Each hinge of a small ABS box needs a pin that stays put for years of daily opening without a head or clip showing.

Measured from the hinge's middle, along its axis:
- The base's knuckle reaches 6.25 mm each way, bored 1.98 mm. The pin must grip here, but ABS stands only about 1% of lasting strain.
- The lid's two knuckles run from 6.6 to 13.25 mm on either side, bored 2.3 mm. They turn on the pin through about 195 degrees.

All bores are open at both ends, and the pin is pressed in from one end, through a lid knuckle first. It must not stick out. The worst pull is 23 N across the hinge. The box is wiped with detergent and 70% ethanol. Two hinges a box: 40,000 a year.

A smooth pin within the 1% of strain could work loose as the plastic creeps, so grip and fit are kept apart. The body is 2.0 mm in a 1.98 mm bore, which is 1% of strain. A knurl 10 mm long in the middle, with crests about 0.1 mm proud, bites into the base's knuckle and does the holding. Over the crests it measures 2.2 mm, so it still passes the lid's 2.3 mm bore.

The length is 24 mm in a 26.5 mm hinge: each end lies 1.25 mm inside, with about 5 mm engaged in each lid knuckle. Both ends have a 0.3 mm chamfer and the knurl is central, so the pin goes in either way round.

Stainless 304 wire stands the wiping without plating. It is sheared to length, pointed in the header and knurled.

The part in CadQuery (millimetres):

```python
"""Hinge pin, along Z from one end; the hinge's middle is at Z = 12."""

import cadquery as cq

PIN_D = 2
PIN_L = 24
PIN_CHAMFER = 0.3

# the knurl, whose crests stand about 0.1 proud and bite the base's bore, is drawn plain
pin = (
    cq.Workplane("XY")
    .circle(PIN_D / 2)
    .extrude(PIN_L)
    .edges("%CIRCLE")
    .chamfer(PIN_CHAMFER)
)

result = pin
```
